We need the turning shell of a hoverboard's hub motor: it is the wheel's rim and outer face, and holds the magnets' steel ring. z runs outward from the wheel's inner face.

- Outer bearing: 32 mm outside, pressed in, z = 40 to 49.
- Steel ring: 110.08 mm outside, pressed into a 110 mm bore from the inner side, z = 10 to 39.
- Cover: meets the cup at z = 4.5, with a 110 mm spigot 3 mm long. Six M4 countersunk screws, 12 mm long, at 58.5 mm radius.
- Solid tyre: 118 mm bore, stretched on, between the cover's flange at z = 4.5 and one of 66 mm radius at z = 43.5. It must not slip.
- Stator inside: ends at z = 39 within 28 mm radius, and at 41 beyond.
- Trim: 2 mm thick, 106 mm across, glued in flush, its back at z = 52.5. Six V-shaped gaps, 36 degrees wide and centred at 30, 90 degrees and so on from a screw, reach in to 19 mm radius.

Load: 950 N at the tyre and 15 N m. The air gap is 0.5 mm. 200,000 a year.

Rim, floor and bearing seat turn as one, so I make them one die casting in A380. The steel ring carries the magnetic flux, so the cup needn't be steel.

The rim is 59.8 mm in radius outside and 55 mm inside. A thread of 4 mm at 58.5 mm radius would break out of it, so each screw gets a rib along the rim, which stands 2.5 mm proud. The same six ribs key the tyre: 15 N m at about 61 mm is 246 N, or 41 N a rib.

The floor is 3.5 mm thick behind the trim. A boss with a wall of about 4 mm reaches in from it to hold the bearing, and ends 1 mm short of the stator. The gaps in the trim are filled by spokes of the cup itself, turned bright.

Joint face, ring seat and bearing seat are turned in one chucking, since the 0.5 mm air gap depends on them.

CAD program (CadQuery, mm):

```python
"""Rotor cup."""

import math
import cadquery as cq

STOCK = 0.4  # left on cast faces that are machined
RIM_R, FLANGE_OUT_R, RIM_Z = 59.8, 66, (4.5, 43.5)
HUB_R, HUB_Z, TRIM_R, TRIM_Z, TRIM_T = 57.5, 54.5, 53, 52.5, 2
SPOKES, SPOKE_TIP, SPOKE_TIP_R, SPOKE_FLARE, TRIM_CORNER = 6, 19, 5.5, 18, 4  # bright spokes between the arms of the trim
COVER_SCREWS = 6
COVER_SCREW_R = 58.5
COVER_TAPPED = (10.5, 13)
BEARING_OUT = (15, 32, 9)
BEARING_OUT_Z = 40
FLUX_D = 110
FLUX_Z = (10, 39)
BEARING_PRESS = 0.02


def lean(height, draft):
    return abs(height) * math.tan(math.radians(draft))


def post(diameter, z0, z1):
    """A round post of that diameter from z0 to z1."""
    return cq.Workplane("XY", origin=(0, 0, z0)).circle(diameter / 2).extrude(z1 - z0)


def turned(profile):
    """The solid that a profile of (r, z) or (r, z, corner radius) sweeps about Z."""
    points = [p[:2] for p in profile]
    sketch = cq.Sketch().polygon(points + points[:1])
    for r, z, *radius in profile:
        if radius:
            sketch = sketch.vertices(cq.selectors.NearestToPointSelector((r, z, 0))).fillet(radius[0]).reset()
    return cq.Workplane("XZ").placeSketch(sketch).revolve(360, (0, 0, 0), (0, 1, 0))


TAP_DRILL = {3: 2.5, 4: 3.3, 8: 6.8}


def tapped(size, mouth, thread, drilled):
    """A tapped blind hole up from z = mouth: thread at its major diameter, then the tap drill and its point."""
    core = TAP_DRILL[size] / 2
    steps = [(0, -1), (size / 2, -1), (size / 2, thread), (core, thread), (core, drilled), (0, drilled + lean(core, 20))]
    return turned([(r, mouth + depth) for r, depth in steps])


def rim_keys():
    """Ribs along the rim that take the cover's screws and drive the tyre."""
    return (
        cq.Workplane("XY", origin=(0, 0, RIM_Z[0]))
        .polarArray(COVER_SCREW_R, 0, 360, COVER_SCREWS)
        .circle(7.6 / 2)
        .extrude(RIM_Z[1] - RIM_Z[0], taper=-0.5)
    )


def hub_star(grow=0):
    """The trim's outline: what the spokes leave of the hub's face."""
    tip_r = SPOKE_TIP_R - grow
    apex = SPOKE_TIP + SPOKE_TIP_R - tip_r / math.sin(math.radians(SPOKE_FLARE))
    half = lean(2 * TRIM_R - apex, SPOKE_FLARE)
    spoke = [(apex, 0), (2 * TRIM_R, -half), (2 * TRIM_R, half), (apex, 0)]
    star = cq.Sketch().circle(TRIM_R + grow)
    for k in range(SPOKES):
        star = star.polygon(spoke, angle=(180 + 360 * k) / SPOKES, mode="s")
    return (
        star.reset()
        .vertices()
        .filter(lambda v: v.Center().Length < SPOKE_TIP)
        .fillet(tip_r)
        .reset()
        .vertices()
        .filter(lambda v: v.Center().Length > TRIM_R - 1 and abs(v.Center().y) > 1)
        .fillet(TRIM_CORNER + grow)
        .reset()
    )


def rotor_cup_casting():
    floor, bore, bearing = BEARING_OUT_Z + BEARING_OUT[2], FLUX_D / 2 - STOCK, BEARING_OUT[1] / 2 - STOCK
    cup = turned([
        (0, floor + 0.7), (12.4, floor + 0.7), (12.5, floor - STOCK), (bearing - 0.2, floor - STOCK),
        (bearing, BEARING_OUT_Z), (19.8, BEARING_OUT_Z, 0.8), (20.2, floor, 1.5),
        (53.5, floor, 1.5), (53.7, FLUX_Z[1] - STOCK), (bore - 0.4, FLUX_Z[1] - STOCK),
        (bore, RIM_Z[0] - STOCK), (RIM_R, RIM_Z[0] - STOCK), (RIM_R + 0.4, RIM_Z[1]),
        (FLANGE_OUT_R, RIM_Z[1]), (FLANGE_OUT_R - 0.1, RIM_Z[1] + 2.3, 0.8), (HUB_R + 2, RIM_Z[1] + 2.5, 1.5),
        (HUB_R, HUB_Z + STOCK), (0, HUB_Z + STOCK),
    ])
    cup = cup.union(rim_keys().cut(post(2 * bore + 1, 0, 50)))
    trim = cq.Workplane("XY", origin=(0, 0, TRIM_Z)).placeSketch(hub_star(0.2)).extrude(TRIM_T + 1, taper=-3)
    return cup.cut(trim)


_, seat, wide = BEARING_OUT
cup = rotor_cup_casting().cut(post(140, 0, RIM_Z[0])).cut(post(140, HUB_Z, 60))
for diameter, z0, z1 in ((FLUX_D, RIM_Z[0], FLUX_Z[1]), (seat - BEARING_PRESS, BEARING_OUT_Z, BEARING_OUT_Z + wide)):
    cup = cup.cut(turned([(0, z0), (diameter / 2 + 0.5, z0), (diameter / 2, z0 + 0.5), (diameter / 2, z1), (0, z1)]))

screw_hole = tapped(4, RIM_Z[0], *COVER_TAPPED).val()
cup = cup.cut(
    cq.Workplane("XY")
    .polarArray(COVER_SCREW_R, 0, 360, COVER_SCREWS)
    .eachpoint(lambda loc: screw_hole.moved(loc), True)
)

result = cup
```
